At the rear of each track of a pool robot, this wheel guides the track and turns a brush shaft with it, at about 50 rpm. Distances are from the shaft's end, outward positive. The shaft is 8 mm, with two flats 6 mm apart over its last 10.5 mm and an M4 hole; a bearing flange, 16 mm across, faces the wheel at −14.5 mm. The track's inside must run at 36.5 mm radius, where 20 of its teeth make a full turn. They are 3.5 mm high and 4.6 mm wide at the tip, with 12° flanks, from −1 to +18.5 mm; a row of guides of the same height lies from −15 to −11.5 mm. A cover starts at +20 mm. If the brush jams at peak drive, 3.1 N m passes to the shaft. It runs in gritty pool water, and 40,000 are needed yearly.

Grit, water and a toothed track ask for a tough, slippery plastic, so the wheel is acetal, moulded with its grooves.

The 20 grooves are 3.8 mm deep and wider than the teeth, by 1.2 mm at their inner end and 1.8 mm at the outer face, so that grit finds room. Between them and the guides runs a plain band from −11 to −1.5 mm. The guides pass on one side of it and the teeth on the other, and so the track can't walk off.

A 2.5 mm web lies against the shaft's end, under the M4 screw's head. Six ribs stiffen it, and six 9 mm holes let water and sand through. The hub reaches to within 0.4 mm of the bearing flange, which takes side thrust.

The seat grips the flats closely over 6.8 mm. At 3.1 N m the pressure at the flats' edges comes to about 97 MPa, half as much again as acetal's yield of about 65 MPa. As drawn, the seat therefore gives way in a jam at peak drive, however quickly the drive cuts out; at half that torque the seat is safe. Before the wheel is made, the close seat must be doubled to 13.6 mm and the shaft's flats lengthened to 14 mm, which brings the pressure down to 49 MPa. The drive must still cut out quickly in a jam.

CAD program (CadQuery, mm):

```python
"""Idler. z points outward along the shaft; z = 0 lies 13.5 mm inward of the shaft's end."""

import math
import cadquery as cq

IDLER_R = 40
TRACK_Y = 140.5
RIB_H = 2
BELT_T = 3
LUG_H = 3.5
LUG_HALF = 2.3
LUG_FLANK = 12
LUG_ROWS = [(TRACK_Y, 144), (154.5, 174)]    # the wheels' plain bands run between a row of guides and the teeth, and keep the track on
TRACK_TIGHT = 1.5                            # the rims are so much larger than the moulded track: they stretch it by 1 %, to about 23 N
IDLER_TEETH = 20
RIM = RIB_H + BELT_T                         # from the tread down to the track's inner face
IDLER_RIM = IDLER_R - RIM + TRACK_TIGHT
WHEEL_Y = 142
WHEEL_W = 32
BAND = (LUG_ROWS[0][1] + 0.5 - WHEEL_Y, LUG_ROWS[1][0] - 0.5 - WHEEL_Y)
SHAFT_D, SHAFT_FLAT, FLAT_L = 8, 3, 10       # all shafts: 8 mm with two flats 3 from the axis and an M4 end
SHAFT_END = 155.5
WALL = 2.5


def tan(degrees):
    return math.tan(math.radians(degrees))


def turned(points):
    """A half section of (radius, z) points, revolved about an upright axis."""
    return cq.Workplane("XZ").polyline(points).close().revolve(360, (0, 0), (0, 1))


def flat_bore(z0, z1):
    """The seat of an 8 mm shaft with flats toward +x and -x; its mouth, at z0, leads in."""
    grip, r, flat = z1 - 6.8, SHAFT_D / 2 + 0.03, SHAFT_FLAT + 0.08
    flats = [(flat + 0.2, z0), (flat, grip), (flat, z1)]
    between = cq.Workplane("XZ").polyline(flats + [(-x, z) for x, z in reversed(flats)]).close().extrude(10, both=True)
    return turned([(0, z0), (r + 0.2, z0), (r, grip), (r, z1), (0, z1)]).intersect(between)


def lug_groove(radius):
    """One of a rim's grooves for the track's inner teeth; it opens outward."""
    low, half = radius - LUG_H - 0.3, LUG_HALF + 0.55
    mouth = half + (LUG_H + 1.3) * tan(LUG_FLANK)
    wires = []
    for z, more in ((BAND[1], 0), (WHEEL_W + 0.1, 0.25)):
        outline = [(low - more, -half - more), (radius + 1, -mouth - more), (radius + 1, mouth + more), (low - more, half + more)]
        wires.append(cq.Wire.makePolygon([cq.Vector(x, y, z) for x, y in outline], close=True))
    return cq.Solid.makeLoft(wires, True)


rim, web = IDLER_RIM, SHAFT_END - WHEEL_Y

idler = turned([
    (rim - 3, BAND[0]), (rim - 0.15, BAND[0]), (rim, BAND[1]), (rim - 0.25, WHEEL_W), (rim - 6.3, WHEEL_W), (rim - 6.55, web + WALL), (2.2, web + WALL), (2.2, web), (0, web),
    (0, -0.6), (7, -0.6), (7.2, web), (rim - 6.6, web), (rim - 6.5, BAND[1] - 2.8), (rim - 3.1, BAND[1] - 2.8),
])

groove = lug_groove(rim)
grooves = cq.Workplane("XY").polarArray(0, 0, 360, IDLER_TEETH).eachpoint(lambda loc: groove.moved(loc))
ribs = (
    cq.Workplane("XY", origin=(0, 0, web + WALL))
    .polarArray((8 + rim - 6) / 2, 0, 360, 6)
    .rect(rim - 6 - 8, 2)
    .extrude(12 - WALL, taper=0.75)
)
holes = cq.Workplane("XY").polarArray(19, 30, 360, 6).circle(4.5).extrude(WHEEL_W)

result = (
    idler.cut(grooves)
    .union(ribs)
    .cut(holes)
    .cut(flat_bore(web - FLAT_L, web))
    .cut(turned([(0, -1), (4.9, -1), (4.4, 0), (4.3, web - FLAT_L), (0, web - FLAT_L)]))
)
```
